- The fixed core of a drone's propeller motor: carries both bearings and the stator.
- Datum: its foot, with heights measured upward on the motor's axis.
- Foot: four M5 screws from below at 40 x 57 mm, and a pilot ring 34.6 mm across.
- Lower bearing: 35 mm outside, from 3 to 13 mm. It takes an upward thrust of 260 N.
- Upper bearing: 30 mm outside, from 32 to 39 mm. It must slide under a spring that needs 2 mm above it.
- Stator: bore 42 mm, outside 100 mm, from 15 to 43 mm, glued on. Its windings hang down to 11 mm.
- Magnet ring: 112 mm outside, turning from 13 mm upward. Outside it, fan blades sweep from 42 mm upward.
- Bell, which carries the magnet ring: turning from 44 mm upward. Its shaft is 17 mm across in the bearings and 20 mm above them.
- Torque: 15 N m peak.
- Cooling air must enter from below. Phase leads leave downward.
- Spray and dust. 80,000 a year.

The air gap depends on how true the bearings run to the stator, so one piece carries all three. It is die-cast in A380, which also carries the windings' heat away.

Foot and both bearing seats are turned in one chucking, so they share an axis. The lower seat is tight and ends in a shoulder above the bearing, where thrust presses it: 260 N on about 157 mm² is under 2 MPa. The upper seat is a sliding fit, closed by a lip that backs the spring.

The stator sits on a 42 mm turned post against a ledge. From the foot a dish spreads to 130 mm and turns up as a skirt round the magnets, ending 6 mm below the fan. Eight windows, 15 x 24 mm, let air in through the dish, and one passes the leads. The four screw bosses give 10 mm of thread. Peak torque loads each screw with only 15 / (4 × 0.0348) = 108 N.

The model, in build123d:

```python
"""Stator hub. Its foot is on z = 30, so heights here are 30 mm more than those measured from the foot."""

import math
from build123d import *

ADD = Mode.ADD
CUT = Mode.SUBTRACT
PITCH = {3: 0.5, 4: 0.7, 5: 0.8, 6: 1, 8: 1.25, 10: 1}  # M10 has a fine thread here


def corners(x, y):
    return [(x, y), (-x, y), (-x, -y), (x, -y)]


BASE_TOP = 30
MOTOR_SCREWS = corners(20, 28.5)
HUB_SEAT_D, HUB_TOP, DISH_D = 42, 73, 130
LOWER_BEARING, UPPER_BEARING = (17, 22.8, 35, 10), (17, 21.2, 30, 7)  # 6003 and 6903, both sealed and of C3 clearance: bore, inner ring, outside, width
LOWER_BEARING_Z, UPPER_BEARING_Z = 33, 62
WAVE_SPRING_ROOM = 2
STATOR_Z = 45


def rounded(length, width, radius=0, at=(0, 0)):
    with BuildSketch() as sketch, Locations(at):
        RectangleRounded(length, width, radius) if radius else Rectangle(length, width)
    return sketch.sketch


def outline(points, radius=0):
    area = sum(a[0] * b[1] - b[0] * a[1] for a, b in zip(points, [*points[1:], points[0]]))
    with BuildSketch() as sketch:
        Polygon(*(points if area > 0 else points[::-1]), align=None)
        if radius:
            fillet(sketch.vertices(), radius)
    return sketch.sketch


def around(sketch, count, first=0):
    return [Rot(Z=first + 360 * k / count) * sketch for k in range(count)]


def draw(sketch, z0, z1, taper=0, mode=ADD, plane=Plane.XY):
    """Extrudes a sketch, or a list of them, from z0 to z1; with a taper it narrows toward z1."""
    faces = [plane.offset(z0) * face for one in (sketch if isinstance(sketch, list) else [sketch]) for face in one.faces()]
    return extrude([face if z1 > z0 else -face for face in faces], abs(z1 - z0), taper=taper, mode=mode)


def posts(points, d, z0, z1, taper=0, mode=ADD, plane=Plane.XY):
    """Round bosses or holes, d across at z0."""
    r0, r1 = d / 2, d / 2 - abs(z1 - z0) * math.tan(math.radians(taper))
    with Locations(*[plane.location * Pos(*at, (z0 + z1) / 2) * Rot(X=180 * (z1 < z0)) for at in points]):
        return Cone(r0, r1, abs(z1 - z0), mode=mode) if taper else Cylinder(r0, abs(z1 - z0), mode=mode)


def spin(profile, mode=ADD, place=Location(), radius=0):
    """Revolves an outline of (radius, height) about the z axis of a place."""
    return revolve(place * (Plane.XZ * outline(profile, radius)), Axis.Z.located(place), mode=mode)


def hole(at, along, d, depth, kind="drill"):
    """kind: drill, ream, tap (blind) or through tap."""
    return dict(at=Vector(at), along=Vector(along).normalized(), d=d, depth=depth, kind=kind)


def drill(holes):
    cutters = []
    for h in holes:
        r, depth = h["d"] / 2, h["depth"]
        profile = [(0, -1), (r, -1), (r, depth), (0, depth + 0.6 * r)]
        if h["kind"] == "tap":
            core, run_out = r - PITCH[h["d"]] / 2, depth + 2 * PITCH[h["d"]]
            profile[3:] = [(core, depth), (core, run_out), (0, run_out + 0.6 * core)]
        cutters.append(spin(profile, Mode.PRIVATE, Plane(h["at"], z_dir=h["along"]).location))
    add(cutters, mode=CUT)


HUB_VENTS = 8


def hub_vents():
    with BuildPart() as vents:
        draw(around(rounded(15, 24, 3, (50.5, 0)), HUB_VENTS), 41, 29, 3)
    return vents.part


def hub_casting():
    rim = DISH_D / 2
    with BuildPart() as hub:
        spin([(17, BASE_TOP - 0.5), (41, BASE_TOP - 0.5), (42.5, BASE_TOP + 0.3), (rim - 4, 36), (rim - 1, 42), (rim, 66), (rim - 2, 66), (rim - 3.4, 43), (rim - 5.5, 38.3),
              (41, 33), (24.6, 33), (24, STATOR_Z + 0.5), (22.2, STATOR_Z + 0.5), (21.5, HUB_TOP), (13.2, HUB_TOP), (13, 70.5), (14.2, 70.5), (14.5, UPPER_BEARING_Z - 1), (15.2, UPPER_BEARING_Z - 2), (15.7, 42.5), (16.6, 42.5)])
        posts(MOTOR_SCREWS, 11, 32, 40, 3)
        posts(MOTOR_SCREWS, 4, 40, BASE_TOP - 0.5, 2, CUT)
        add(hub_vents(), mode=CUT)
    return hub.part


def hub_bore():
    """Seats of both bearings, cut from the foot in one chucking: radius, height."""
    low, high = LOWER_BEARING[2] / 2 - 0.01, UPPER_BEARING[2] / 2 + 0.005  # N7 and H7
    shoulder, lip = LOWER_BEARING_Z + LOWER_BEARING[3], UPPER_BEARING_Z + UPPER_BEARING[3] + WAVE_SPRING_ROOM
    return [(low + 0.5, BASE_TOP), (low, BASE_TOP + 0.5), (low, shoulder), (16, shoulder), (16, UPPER_BEARING_Z - 2), (high, UPPER_BEARING_Z), (high, lip), (12.5, lip)]


def hub_seat():
    return [(HUB_SEAT_D / 2 - 0.6, HUB_TOP), (HUB_SEAT_D / 2, HUB_TOP - 0.6), (HUB_SEAT_D / 2, STATOR_Z), (25, STATOR_Z)]


def hub_holes():
    return [hole((*at, BASE_TOP), (0, 0, 1), 5, 10.5, "through tap") for at in MOTOR_SCREWS]


with BuildPart() as hub:
    add(hub_casting())
    split(bisect_by=Plane.XY.offset(BASE_TOP))
    spin([(0, BASE_TOP), *hub_bore(), (0, hub_bore()[-1][1])], CUT)
    spin([*hub_seat(), (25, HUB_TOP)], CUT)
    drill(hub_holes())

result = hub.part
```
